Inside a dinosaur's tail, a steel beam 60 mm wide and 120 mm high runs along the middle, and a soft hide hangs round it in two halves. This part holds one half in shape near the rear of its length. A second one, turned over, serves the other side, so we need 60 a year.

Datum is the beam's underside on the centre plane. Here the inside of the hide reaches about 524 mm above it, 257 mm below it, and 296 mm to the side at about the datum's height, in a smooth egg-shaped curve. The hide will be glued to your part. A light lengthwise bar is welded over it on the flank.

A gale presses about 90 N on this strip of flank. The two halves are bonded together at top and bottom, so the opposite rib takes half of it.

The hide needs a line of support that follows its curve, and the beam needs two places to hold it. One bent bar does both. It starts on the beam's side, rises to the ridge, follows the hide round the flank to the keel, and comes back up to the beam.

Both ends lie flat against the beam's side, 10 mm apart, so each has 50 mm or more of straight bar to weld.

With its 45 N share, about half reaches the upper leg, 390 mm above the beam. 22.5 N x 390 mm / 50 mm³ = 175 MPa on 8 mm bar of S355. A 6 mm bar has only 21 mm³ and would yield.

The bends have a 16 mm radius, twice the bar. Corners of less than 4° are left out, since the foam evens them out. The bar beds 1 mm into the foam round the flank, so the glue has contact there. Within about 120 mm of the centre plane it runs straighter than the hide, and stands up to 7 mm clear of it near the ridge and 3 mm near the keel. There the bonded halves hold each other.

The part in CadQuery (millimetres):

```python
"""Tail rib 7. The bar's centre line lies in z = 0. The origin is on the centre plane at the top of the hide's inside,
about 524 above the beam's underside; x runs down, and y out to the flank."""

import math
import cadquery as cq

WALL = 30  # moulded foam weighs as much as 80 of carved foam with its skin


def upright(*rows):
    """Rungs from rows of x, lowest z, highest z, half width, z of that width, fullness above and below."""
    return tuple((x, top, x, low, w, (top - mid) / (top - low), above, below) for x, low, top, w, mid, above, below in rows)


TAIL = upright((-6280, 2800, 2825, 10, 2812, 2, 2), (-5980, 2895, 3070, 60, 2970, 2, 2.2), (-5680, 2990, 3255, 95, 3100, 2, 2.3), (-5360, 3010, 3365, 125, 3150, 2, 2.3),
               (-5000, 2910, 3345, 155, 3070, 2, 2.4), (-4570, 2840, 3310, 185, 3020, 2, 2.4), (-4050, 2825, 3365, 220, 3030, 2, 2.4), (-3500, 2845, 3490, 260, 3100, 2, 2.4),
               (-3100, 2870, 3640, 295, 3170, 2, 2.4), (-2650, 2885, 3755, 340, 3200, 2.1, 2.4), (-2200, 2860, 3825, 385, 3220, 2.1, 2.4), (-1850, 2790, 3895, 420, 3230, 2.1, 2.3),
               (-1500, 2650, 3990, 455, 3250, 2.2, 2.2), (-1200, 2510, 4060, 470, 3250, 2.2, 2.2), (-1000, 2490, 4070, 470, 3250, 2.2, 2.2))
TAIL_WIDE = 60
TAIL_HIGH = 120
TAIL_UNDER = 3170
RIB_D = 8
RIB_BEND = 16


def pairwise(line):
    return zip(line, line[1:])


def running(steps):
    """The running total of some steps, from 0."""
    out = [0]
    for s in steps:
        out.append(out[-1] + s)
    return out


def smooth(rows, step):
    """Rows at even steps, on curves that pass through the given ones and never overshoot them."""
    gaps = [max(math.dist(a[:2], b[:2]), math.dist(a[2:4], b[2:4]), math.dist((a[0], a[4]), (b[0], b[4]))) for a, b in pairwise(rows)]
    rates = [[(v - u) / h for u, v in zip(a, b)] for (a, b), h in zip(pairwise(rows), gaps)]
    slopes = [rates[0], *([2 * p * q / (p + q) if p * q > 0 else 0 for p, q in zip(a, b)] for a, b in pairwise(rates)), rates[-1]]
    marks, out = running(gaps), []
    count = math.ceil(marks[-1] / step)
    for s in (marks[-1] * i / count for i in range(count + 1)):
        k = min(sum(m <= s for m in marks), len(gaps)) - 1
        t, h = (s - marks[k]) / gaps[k], gaps[k]
        out.append(tuple(a + t * t * (3 - 2 * t) * (b - a) + t * (1 - t) * h * ((1 - t) * p - t * q) for a, b, p, q in zip(rows[k], rows[k + 1], slopes[k], slopes[k + 1])))
    return out


def arch(row, count):
    """Points at even steps over one rung, from edge to edge."""
    ax, az, bx, bz, w, mid, first, second = row
    fine = []
    for k in range(121):
        c, s = math.cos(k * math.pi / 120), math.sin(k * math.pi / 120) * (k < 120)
        n = first if c > 0 else second
        r = (abs(c) ** n + s**n) ** (-1 / n)
        f = mid - r * c * (mid if c > 0 else 1 - mid)
        fine.append((ax + (bx - ax) * f, w * r * s, az + (bz - az) * f))
    return divided(fine, count)


def divided(line, count):
    """The points that divide a line into equal steps."""
    run = running(math.dist(a, b) for a, b in pairwise(line))
    out = [line[0]]
    for k in range(1, count):
        s = run[-1] * k / count
        i = sum(m <= s for m in run) - 1
        out.append(between(line[i], line[i + 1], (s - run[i]) / (run[i + 1] - run[i])))
    return [*out, line[-1]]


def between(a, b, f):
    return tuple(u + (v - u) * f for u, v in zip(a, b))


def shifted(p, way, by):
    return tuple(u + v * by for u, v in zip(p, way))


def unit(v):
    size = math.hypot(*v) or 1
    return tuple(u / size for u in v)


def dot(a, b):
    return sum(u * v for u, v in zip(a, b))


def sunk(form, depth, step):
    """The rows of a form, so far under its hide."""
    rows, out = smooth(form, step), []
    for k, (ax, az, bx, bz, w, *rest) in enumerate(rows):
        ux, uz = unit((bx - ax, bz - az))
        dax, daz, dbx, dbz, dw, *_ = shifted(rows[min(k + 1, len(rows) - 1)], rows[max(k - 1, 0)], -1)
        run_a, run_b = abs(dax * uz - daz * ux) + 1, abs(dbx * uz - dbz * ux) + 1
        a, b, c = (depth * min(math.hypot(1, s), 2) for s in ((dax * ux + daz * uz) / run_a, (dbx * ux + dbz * uz) / run_b, 2 * dw / (run_a + run_b)))
        if w - c > 6 and math.dist((ax, az), (bx, bz)) - a - b > 12:
            out.append((ax + ux * a, az + uz * a, bx - ux * b, bz - uz * b, w - c, *rest))
    return out


def under(form, depth, step=90, count=16):
    """A plain net so far under the hide."""
    return [arch(row, count) for row in sunk(form, depth, step)]


def eased(corners):
    """The corners that are worth a bend: 4 degrees or more, and two bend radii and a diameter between them."""
    out = list(corners[:2])
    for p, q in pairwise(corners[2:-1]):
        if math.dist(out[-1], p) > 2 * RIB_BEND + RIB_D and dot(unit(shifted(p, out[-1], -1)), unit(shifted(q, p, -1))) < math.cos(math.radians(4)):
            out.append(p)
    return out + list(corners[-2:])


def rib(net, x, z, beside, span=10, d=RIB_D):
    """The corners of the rib under the arch of a net that lies nearest to x, z. Its legs lie so far beside the middle plane, and end span apart."""
    row = min(net[1:-1], key=lambda row: abs(x - row[0][0]) + math.dist(between(row[0], row[-1], 0.5), (x, 0, z)) / 10)
    top = round(row[0][2])
    flat = [(top - p[2], p[1]) for p in row]
    inset = d / 2 - 1  # it beds 1 into the foam
    flat = [(inset, 0), *(shifted(p, unit((b[1] - a[1], a[0] - b[0])), inset) for a, p, b in zip(flat, flat[1:], flat[2:])), (flat[-1][0] - inset, 0)]
    first, last = (between(a, b, (beside - a[1]) / (b[1] - a[1])) for a, b in pairwise(flat) if (a[1] > beside) != (b[1] > beside))
    bow = [p for p in flat if p[1] > beside and min(math.dist(p, first), math.dist(p, last)) > 9 * d]
    middle = top - z
    return eased([(round(u), round(y)) for u, y in ((middle - span / 2, beside), first, *bow, last, (middle + span / 2, beside))])


corners = rib(under(TAIL, WALL), -2820, TAIL_UNDER + TAIL_HIGH / 2 - 5, (TAIL_WIDE + RIB_D) / 2)

line = cq.Workplane("XY").moveTo(*corners[0])
for a, p, b in zip(corners, corners[1:], corners[2:]):
    come, go = unit(shifted(p, a, -1)), unit(shifted(b, p, -1))
    trim = RIB_BEND * math.tan(math.acos(dot(come, go)) / 2)
    line = line.lineTo(*shifted(p, come, -trim)).tangentArcPoint(shifted(p, go, trim), relative=False)
line = line.lineTo(*corners[-1])

start = cq.Plane(origin=(*corners[0], 0), xDir=(0, 0, 1), normal=(*shifted(corners[1], corners[0], -1), 0))
result = cq.Workplane(start).circle(RIB_D / 2).sweep(line)
```
